- A blue trim ring where a mast passes through a robot's flat top cover. It hides the cover's screws and must come off for service.
- Datum: the cover's top face, on the mast's axis.
- Mast: 80 outside, aluminium tube. It must not be drilled here.
- Higher up, the mast carries a palm button, 9 proud, and a camera head, 102 across at its foot. Both are fitted after the ring and come off before it.
- Hole in the cover: 82.
- Six button-head screws on a circle of 96 mm: flanges 10 across, 3.0 high over all.
- The flat of the cover ends 65 ahead of the axis; an antenna stands 70 behind it.
- No load beyond a knock or a hand. Rain and sun.
- 150 a year, lowered over the mast from above.

The screws reach out to 53 mm from the axis, so the ring is 116 across with a 108 mm recess underneath. The recess is 3.5 deep and clears the screws by 0.5.

From the rim, 11 high, the top slopes up to 96 mm across at a height of 20. Water runs off, and the rounded edges take knocks.

Only the top 8 mm of the bore fits the mast, at 80.4. Below that it opens to 89, so the ring slides down easily.

Three M4 set screws grip the tube without holes in it. They sit 7 up, where the wall is 13.5 thick and gives a long thread. M4 x 16 screws end 2 mm below the surface.

A mould or die would not pay for 150 rings. Turning from a sawn slug of 6061 does, and a blue powder coat finishes it. The bore and the threads are masked: a coat of 0.08 would take 0.16 of the bore's 0.4 play and clog the M4 threads.

The model, in FreeCAD:

```python
"""Mast collar. Hides the top cover's screws. With the camera head and the palm button off the mast, collar and cover lift right off."""

import math
import FreeCAD as App
import Part
from FreeCAD import Vector


def polar(radius, degrees, z=0):
    return Vector(radius * math.cos(math.radians(degrees)), radius * math.sin(math.radians(degrees)), z)


LEAD_IN = 0.5  # chamfer on spigots, bores and shaft ends
MAST_D = 80
SET_ANGLES = (45, 165, 285)
COLLAR_D, COLLAR_TOP_D, COLLAR_RIM, COLLAR_H = 116, 96, 11, 20


def section(*corners):
    """Half the section of a round piece, as (diameter, z)."""
    points = [Vector(d / 2, 0, z) for d, z in corners]
    return Part.Face(Part.makePolygon(points + points[:1]))


def is_rim(edge, d, z):
    """Whether the edge is the circle of that diameter at that height."""
    return (isinstance(edge.Curve, Part.Circle)
            and abs(edge.Curve.Radius - d / 2) < 1e-4
            and abs(edge.Curve.Center.z - z) < 1e-4)


COLLAR_SCREW_Z = 7

bore = MAST_D + 0.4
collar = section((COLLAR_D - 8, 0), (COLLAR_D, 0), (COLLAR_D, COLLAR_RIM), (COLLAR_TOP_D, COLLAR_H), (bore, COLLAR_H),
                 (bore, 12 + LEAD_IN), (bore + 2 * LEAD_IN, 12),
                 (MAST_D + 9, 12), (MAST_D + 9, 3.5), (COLLAR_D - 8, 3.5)).revolve(Vector(0, 0, 0), Vector(0, 0, 1), 360)
collar = collar.makeFillet(4, [e for e in collar.Edges
                               if is_rim(e, COLLAR_D, COLLAR_RIM) or is_rim(e, COLLAR_TOP_D, COLLAR_H)])

# M4 set screws, right through the wall
screw_holes = [Part.makeCylinder(4 / 2, 18, polar(COLLAR_D / 2 + 2, a, COLLAR_SCREW_Z), polar(-1, a)) for a in SET_ANGLES]

result = collar.cut(screw_holes)
Part.show(result)
```
